- 400 a year, for the head of a welding arm's forearm.
- Covers the opening through which a fitter reaches two motors' plugs, which carry 220 V.
- Datum: centre of the opening, which is 100 × 44 mm with 10 mm corners, in a flat milled seat.
- M4 threads: x = −40, 0 and 40 at y = ±28.5, and x = ±56.5 at y = 0. They go through the 9 mm wall into the motors' room.
- Between lid and seat lies a rubber gasket, 1 mm thick, to be squeezed to 0.8 mm.
- IP65 against dust and water jets; spatter may land on it.
- It rides about 0.77 m beyond the elbow joint, whose motor has to lift it.

Weight this far out loads the elbow's motor, so the lid is aluminium 5052: about 70 g at 3 mm thick, where steel would be about 200. I keep the 3 mm because the lid has to press a gasket evenly between screws 40 mm apart.

At 126 × 70 mm it overlaps the opening by 13 mm all round. The screws run down the middle of that land, and each 4.5 mm hole leaves 4.25 mm of sealing width inside and outside. The gasket can't stop water that runs down a screw into the motors' room, so the screws go in with thread-locker, which seals their threads. The end screws close the long gap round the corners, which I round to 16 mm.

It is a flat blank, laser cut and powder coated. There is no fold or handle.

With plain screws nothing sure would earth the lid: the powder coat and the gasket part it from the head, and a chafed lead could make it live. So one screw, any of the eight, has a serrated washer under its head, M4 and 0.5 mm thick, that bites through the coat. The screw carries the earth on into the head, for its tightened thread presses metal on metal through the thread-locker. With the washer, the M4 × 10 screw still has 5.7 mm of thread in the head. A fitter who takes the lid off must put the washer back with it.

CAD program (CadQuery, mm):

```python
"""Plug lid, drawn where it sits on the forearm: the opening's centre is at x = 766, z = 104, and the seat at y = 31.
The brief's y runs along z here, and the lid's outside looks toward +y."""

import cadquery as cq

GASKET_GAP = 0.8
M4_CLEARANCE = 4.5


def grid(us, vs):
    return [(u, v) for u in us for v in vs]


HEAD_FAR = 30
PLUG_FACE = HEAD_FAR + 1
PLUG_LID_THICK = 3
# One of the screws has a serrated washer of 0.5 under its head, which bites through the coat and earths the lid
PLUG_LID_SCREWS = grid((-40, 0, 40), (-28.5, 28.5)) + grid((-56.5, 56.5), [0])

result = (
    cq.Workplane("XZ", origin=(766, PLUG_FACE + GASKET_GAP + PLUG_LID_THICK, 104))
    .rect(829 - 703, 139 - 69)
    .extrude(PLUG_LID_THICK)
    .edges("|Y")
    .fillet(16)
    .faces(">Y")
    .workplane(centerOption="CenterOfBoundBox")
    .pushPoints(PLUG_LID_SCREWS)
    .hole(M4_CLEARANCE)
)
```
